- Wheel of a servo's second compound gear. It turns round a fixed nylon turret that holds the gear's pin.
- Datum: underside of its teeth, z = 0, on the pin's axis.
- Turret: 6.9 mm across up to z 2.2, then 4.6 mm up to z 3.75.
- Driven by a bronze pinion of 12 teeth, module 0.3, 20 degrees, shift +0.4, on an axis 9 mm away, z −0.35 to 1.85. Backlash 0.04 mm.
- It carries a steel pinion on a 3.535 mm spigot, from z 3.8 to 5.4.
- Another wheel sweeps overhead at z 5.8. A 6.72 mm pinion turns on the axis 9 mm away, above z 1.9.
- 0.14 N m at stall, 950 rpm; warm and greased.
- Needed: 10,000 a year.

The teeth lie low and the pinion's seat lies above the turret, so the wheel becomes a hat. A skirt of 7.5 mm bore clears the turret by 0.3 mm, and its 8.8 mm outside stays 1.2 mm from the neighbouring pinion.

It is hollowed deeply from the bar, which suits brass C360. The 48 teeth are then hobbed, 1.5 mm wide, with a shift of −0.4. At stall they carry 0.14 / 0.0072 = 19 N, or about 19 / (1.5 × 0.3 × 0.37) = 114 MPa at the root, which brass stands.

The crown is 1.4 mm thick and holds the steel spigot in a 3.5 mm bore. That is a short seat, and brass yields more than steel and grows more when warm. It therefore gets 0.035 mm of interference. I expect that to hold about twice the stall torque, to be confirmed by a twist test.

At 5.4 mm high, the hat stays 0.4 mm below the wheel overhead. A shallow dish is turned into its underside.

The model, in CadQuery:

```python
"""Second wheel. A brass hat that covers the fixed nylon turret."""

import math
import cadquery as cq

LEAD_IN = 0.3
MESH_2 = (0.3, 12, 48, 0.4, 0.04)
PRESSURE_ANGLE, EDGE = 20, 0.1
SECOND_FACE = 1.5
SECOND_SEAT = 3.5
HAT_D, HAT_BORE, HAT_H, HAT_CROWN = 8.8, 7.5, 5.4, 1.4
SECOND_DISH_D = 10.5
SECOND_DISH_DEPTH = 0.7


def polar(radius, degrees):
    return radius * math.cos(math.radians(degrees)), radius * math.sin(math.radians(degrees))


def wheel(mesh):
    return mesh[0], mesh[2], -mesh[3], mesh[4] / 2


def tip_d(module, teeth, shift):
    return module * (teeth + 2 + 2 * shift)


def toothed(module, teeth, shift, thinning):
    """Involute spur outline with a tooth on +x."""
    alpha = math.radians(PRESSURE_ANGLE)
    base, root = module * teeth / 2 * math.cos(alpha), module * (teeth / 2 - 1.25 + shift)
    tip, foot = tip_d(module, teeth, shift) / 2, max(base, root)

    def half(radius):
        roll = math.acos(min(base / radius, 1))
        at_pitch = (math.pi / 2 + 2 * shift * math.tan(alpha) - thinning / module) / teeth
        return math.degrees(at_pitch + math.tan(alpha) - alpha - math.tan(roll) + roll)

    flank = [foot + (tip - foot) * (k / 4) ** 1.5 for k in range(5)]
    if foot - root < 0.02:
        flank[0] = root
    outline = cq.Workplane("XY").moveTo(*polar(root, -half(root)))
    for k in range(teeth):
        turn = 360 * k / teeth
        if flank[0] > root:
            outline = outline.lineTo(*polar(foot, turn - half(foot)))
        outline = (
            outline
            .spline([polar(r, turn - half(r)) for r in flank[1:]], includeCurrent=True)
            .threePointArc(polar(tip, turn), polar(tip, turn + half(tip)))
            .spline([polar(r, turn + half(r)) for r in flank[-2::-1]], includeCurrent=True)
        )
        if flank[0] > root:
            outline = outline.lineTo(*polar(root, turn + half(root)))
        outline = outline.threePointArc(
            polar(root, turn + 180 / teeth), polar(root, turn + 360 / teeth - half(root))
        )
    return outline.close()


def turned(points):
    """Round piece from its half section (radius, z), revolved about z."""
    return cq.Workplane("XZ").polyline(points).close().revolve(360, (0, 0, 0), (0, 1, 0))


def bore(d, z0, z1, edge=EDGE):
    """Through bore with both mouths chamfered."""
    r = d / 2
    return turned([(0, z0), (r + edge, z0), (r, z0 + edge), (r, z1 - edge), (r + edge, z1), (0, z1)])


hat = cq.Workplane("XY").circle(HAT_D / 2).extrude(HAT_H).faces(">Z").edges().chamfer(LEAD_IN)
dish = cq.Workplane("XY").circle(SECOND_DISH_D / 2).extrude(SECOND_DISH_DEPTH)
hollow = cq.Workplane("XY").circle(HAT_BORE / 2).extrude(HAT_H - HAT_CROWN)

result = (
    toothed(*wheel(MESH_2))
    .extrude(SECOND_FACE)
    .union(hat)
    .cut(dish)
    .cut(hollow)
    .cut(bore(SECOND_SEAT, HAT_H - HAT_CROWN, HAT_H))
)
```
